The connection box on top of a small servo motor is closed by a flat lid and must be tight to IP67. This part seals the joint.

- The box is a 100 mm square with 27 mm cut off each corner. Its wall is 8 mm thick.
- Four round screw posts of 12 mm diameter stand inside the corners, at x and y = ±30.5 mm from the centre, with M5 taps. Their tops are level with the wall.
- Plugs and wires fill the middle and need the opening when the lid is off.
- The lid is opened for service and closed again with the same seal.
- Hose water outside, motor warmth inside.
- Annual need: 200.

Water could creep in over the wall or down a screw, so the rubber has to cover both the wall and the posts. The posts reach in to 37.1 mm from the centre along the diagonal. A band 15 mm wide, measured from the outer edge, ends at 36.6 mm and just covers them. That sets the window: an eight-sided opening 70 mm across, large enough for the plugs.

The outer edge matches the box. Four 5.5 mm holes take the M5 screws, with at least 3.7 mm of rubber to the window and 5.7 mm to the outside.

I use 1.5 mm NBR sheet, to be squeezed to 1.2 mm, which makes up for small errors in both faces. One laser-cut piece has no joint to leak, and can be lifted off and laid back.

The part in build123d (millimetres):

```python
"""Wrist lid gasket."""

import math
from collections import namedtuple
from build123d import *

Z = Vector(0, 0, 1)
GASKET = 1.5
Motor = namedtuple("Motor", "side corner length rotor pilot shaft reach bolts screw glands key centre")


def corners(x, y):
    return [(x, y), (-x, y), (-x, -y), (x, -y)]


WRIST_MOTOR = Motor(side=100, corner=27, length=160, rotor=58, pilot=80, shaft=19, reach=40, bolts=41, screw=6, glands=((16, 14), (20, -11)), key=(6, 3.5, 2.5), centre=(6, 16))


def bends(nodes):
    """An anticlockwise outline as its bends: (start, end, centre, radius), the radius negative where it is hollow."""
    nodes = [(Vector(n[0], n[1]), n[2], n[3] if len(n) > 3 else 0) for n in nodes]
    ways = []
    for (a, _, ra), (b, _, rb) in zip(nodes, nodes[1:] + nodes[:1]):
        ways.append((b - a).normalized().rotate(Axis.Z, math.degrees(math.asin((ra - rb) / (b - a).length))))
    found = []
    for (at, r, wrap), come, go in zip(nodes, ways[-1:] + ways, ways):
        turn = math.atan2(come.cross(go).Z, come.dot(go))
        r = wrap or math.copysign(r, turn)
        centre = at if wrap else at - come * r * math.tan(turn / 2) + Z.cross(come) * r
        found.append((centre - Z.cross(come) * r, centre - Z.cross(go) * r, centre, r))
    return found


def outline(nodes):
    turns, edges = bends(nodes), []
    for (start, end, centre, r), following in zip(turns, turns[1:] + turns[:1]):
        if r:
            edges.append(Edge.make_tangent_arc(start, Z.cross(start - centre) / r, end))
        edges.append(Edge.make_line(end, following[0]))
    return Face(Wire(edges))


def plate(nodes, thick, holes=(), windows=()):
    """A flat blank with round holes (points, diameter) and windows."""
    rounds = [Wire.make_circle(d / 2, Plane((*p, 0))) for points, d in holes for p in points]
    extrude(Face(outline(nodes).outer_wire(), rounds + [outline(w).outer_wire() for w in windows]), thick, dir=Z)


def octagon(motor, inset=0):
    a = motor.side / 2 - inset
    b = motor.side / 2 - motor.corner - inset * math.tan(math.pi / 8)
    return [(x, y, 5) for x, y in ((a, -b), (a, b), (b, a), (-b, a), (-a, b), (-a, -b), (-b, -a), (b, -a))]


def lid_points(motor):
    return corners(*[(motor.side - motor.corner) / 2 - 6] * 2)


with BuildPart() as part:
    plate(octagon(WRIST_MOTOR), GASKET, [(lid_points(WRIST_MOTOR), 5.5)], [octagon(WRIST_MOTOR, 15)])

result = part.part
```
